Required: 3,600 crankshafts a year for a robot-joint reducer. Each is turned by a gear at one end and makes two discs orbit in opposition. Heights are from the midpoint between the discs.

- Discs: throw 2.2, opposite ways. Caged rollers, 9 × 18, run straight on the shaft at heights ±10.5, inside 64 mm bores.
- Two taper bearings, bore 30, at heights 23.2 to 43.2 on both sides, pressed on from the ends. Each clamps a 2.2 mm washer, bore 31.1, against the shaft.
- Gear: 19-tooth spline, module 1.5, 25°, 27 inside; heights 54 to 61, between two 30 × 1.5 circlips.
- A neighbour's floor lies at height 68.
- 600 rpm; 81 Nm from the gear when starting; about 12.6 kN from each disc at rated torque.
- The throw's direction must be visible from the gear end.
- Greased.

Rollers without an inner ring make the eccentrics a bearing race, so they must be hard and ground. 16MnCr5 is forged, turned about three axes (one for the journals, one for each eccentric), carburised and ground.

- An eccentric of 46 suits the bore: 64 − 2 × 9.
- At its lowest side it still stands 5.8 mm above the journal, which gives the washers a shoulder all round. The R0.5 in that corner stays inside their bore.
- A waist of 40 × 2 lets the grinding wheel run out between the eccentrics.
- The spline measures 29.7 over its tips, so the 30 mm bearing passes over it.
- A 25 mm neck below the spline roots frees the hob. At 81 Nm it sees 16 × 81 / (π × 0.025³) = 26 MPa of shear.
- The shaft ends at height 67, 1 mm below the floor. A dot in that end shows the throw.

The model, in FreeCAD:

```python
"""Crankshaft."""

import math
import FreeCAD as App
import Part
from FreeCAD import Vector

EDGE = 0.5  # broken edges
LEAD = 1  # lead-in chamfers of seats
GROOVE_CORNER = 0.5  # in the necks of hardened shafts, and at ground shoulders
ECCENTRICITY = 2.2
BAND_LOW, BAND_HIGH = 31, 73  # the pin band, in which the discs run
BAND_MIDDLE = (BAND_LOW + BAND_HIGH) / 2
BAND_WIDTH = BAND_HIGH - BAND_LOW
TAPER_BORE = 30
JOURNAL_D = TAPER_BORE + 0.015
ECCENTRIC_D = 46
ROLLER_D = 9
DISC_BORE = ECCENTRIC_D + 2 * ROLLER_D
GEAR_TOP, GEAR_WIDTH = 118, 12
GEAR_BOTTOM = GEAR_TOP - GEAR_WIDTH
GEAR_EDGE = 0.3
RECESS_DEPTH = 5
SPLINE_TEETH, SPLINE_MODULE, SPLINE_SHIFT = 19, 1.5, 0.5
SPLINE_ANGLE = 25
SPLINE_D = 29.7
SPLINE_THINNING = 0.02
CRANK_TOP = 119 - BAND_MIDDLE
SPLINE_START = 50.5
JOURNAL_END = 43
NECK_D = 25  # the hob runs out here
WAIST_D, WAIST_WIDTH = 40, 2  # the wheel runs out here, between the eccentrics
SHAFT_CLIP_GROOVE = 28.6
SHAFT_CLIP_SLOT = 1.6
CLIP_GROOVES = (GEAR_BOTTOM - SHAFT_CLIP_SLOT - BAND_MIDDLE, GEAR_TOP - RECESS_DEPTH - BAND_MIDDLE)
CENTRE_D, CENTRE_ANGLE = 6, 60  # lathe centres
DOT_RADIUS, DOT_D = 9.5, 1  # timing dot
ORIGIN, AXIS = Vector(0, 0, 0), Vector(0, 0, 1)


def polar(radius, angle):
    return radius * math.cos(math.radians(angle)), radius * math.sin(math.radians(angle))


DOT_PLACE = (DOT_RADIUS, 0)


class Radius(float):
    """The size of a rounded corner, where a plain number is a chamfer."""


def section(*corners):
    """Half of a turned shape, from (diameter, height) or (diameter, height, chamfer or Radius) corners.

    Corners with a chamfer or Radius are square.
    """
    places = [Vector(d / 2, 0, z) for d, z, *_ in corners]
    blends = []
    for i, (d, z, *size) in enumerate(corners):
        length = float(size[0]) if size else 0.0
        place = places[i]
        back = (places[i - 1] - place).normalize() * length
        ahead = (places[(i + 1) % len(places)] - place).normalize() * length
        middle = place + (back + ahead) * (1 - math.sqrt(0.5))
        blends.append((place + back, middle, place + ahead))
    edges = []
    for i, (start, middle, end) in enumerate(blends):
        edges.append(Part.makeLine(blends[i - 1][2], start))
        size = corners[i][2:]
        if size:
            if isinstance(size[0], Radius):
                edges.append(Part.Arc(start, middle, end).toShape())
            else:
                edges.append(Part.makeLine(start, end))
    return Part.Face(Part.Wire(edges))


def point_length(d, angle):
    return d / 2 / math.tan(math.radians(angle / 2))


def tooth_gap(teeth, module, pressure, shift, thinning, inner, outer):
    """The space between two involute teeth, about +x, from the diameter inner to outer."""
    alpha = math.radians(pressure)
    base = module * teeth * math.cos(alpha)
    at_pitch = (math.pi / 2 - 2 * shift * math.tan(alpha) + thinning / module) / teeth

    def flank(d, side):
        roll = math.acos(min(base / d, 1))
        x, y = polar(d / 2, math.degrees(at_pitch + math.tan(roll) - roll - math.tan(alpha) + alpha))
        return Vector(x, side * y, 0)

    start = max(inner, base)
    edges = []
    for side in (1, -1):
        curve = Part.BSplineCurve()
        curve.interpolate([flank(start + (outer - start) * k / 5, side) for k in range(6)])
        edges.append(curve.toShape())
        if inner < base:
            edges.append(Part.makeLine(flank(inner, side), flank(base, side)))
    for d in (inner, outer):
        edges.append(Part.Arc(flank(d, 1), Vector(d / 2, 0, 0), flank(d, -1)).toShape())
    return Part.Face(Part.Wire(Part.sortEdges(edges)[0]))


def hobbed_gaps(teeth, module, pressure, shift, thinning):
    """All the gaps that a hob cuts; their roots lie 1.25 modules inside the shifted pitch circle."""
    root = module * (teeth - 2.5 + 2 * shift)
    gap = tooth_gap(teeth, module, pressure, shift, thinning, root, root + 4.8 * module)
    return [gap.rotated(ORIGIN, AXIS, 360 * k / teeth) for k in range(teeth)]


cheek, waist, corner = BAND_WIDTH / 2, WAIST_WIDTH / 2, Radius(GROOVE_CORNER)
centre = point_length(CENTRE_D, CENTRE_ANGLE)
crank = section(
    (0, centre - JOURNAL_END), (CENTRE_D, -JOURNAL_END), (JOURNAL_D, -JOURNAL_END, LEAD), (JOURNAL_D, JOURNAL_END, LEAD),
    (NECK_D, JOURNAL_END, corner), (NECK_D, SPLINE_START, corner), (SPLINE_D, SPLINE_START), (SPLINE_D, CRANK_TOP, GEAR_EDGE),
    (CENTRE_D, CRANK_TOP), (0, CRANK_TOP - centre)).revolve(ORIGIN, AXIS, 360)

eccentric = section((0, 0), (ECCENTRIC_D, 0), (ECCENTRIC_D, cheek, EDGE), (0, cheek)).revolve(ORIGIN, AXIS, 360)
upper = eccentric.translated(Vector(ECCENTRICITY, 0, 0))
lower = upper.rotated(ORIGIN, Vector(0, 1, 0), 180)
crank = crank.multiFuse([upper, lower]).removeSplitter()

shoulders = [
    edge for edge in crank.Edges
    if isinstance(edge.Curve, Part.Circle)
    and abs(edge.Curve.Radius - JOURNAL_D / 2) < 1e-4
    and abs(abs(edge.Curve.Center.z) - cheek) < 1e-4
]
crank = crank.makeFillet(GROOVE_CORNER, shoulders)

crank = crank.cut(section(
    (WAIST_D, -waist, corner), (DISC_BORE, -waist), (DISC_BORE, waist), (WAIST_D, waist, corner)).revolve(ORIGIN, AXIS, 360))
for z in CLIP_GROOVES:
    crank = crank.cut(section(
        (SHAFT_CLIP_GROOVE, z), (TAPER_BORE, z), (TAPER_BORE, z + SHAFT_CLIP_SLOT),
        (SHAFT_CLIP_GROOVE, z + SHAFT_CLIP_SLOT)).revolve(ORIGIN, AXIS, 360))

gaps = hobbed_gaps(SPLINE_TEETH, SPLINE_MODULE, SPLINE_ANGLE, SPLINE_SHIFT, SPLINE_THINNING)
crank = crank.cut([
    gap.translated(Vector(0, 0, SPLINE_START)).extrude(Vector(0, 0, CRANK_TOP - SPLINE_START)) for gap in gaps])
crank = crank.cut(Part.makeCone(0, DOT_D / 2, DOT_D / 2, Vector(*DOT_PLACE, CRANK_TOP - DOT_D / 2)))

result = crank
Part.show(result)
```
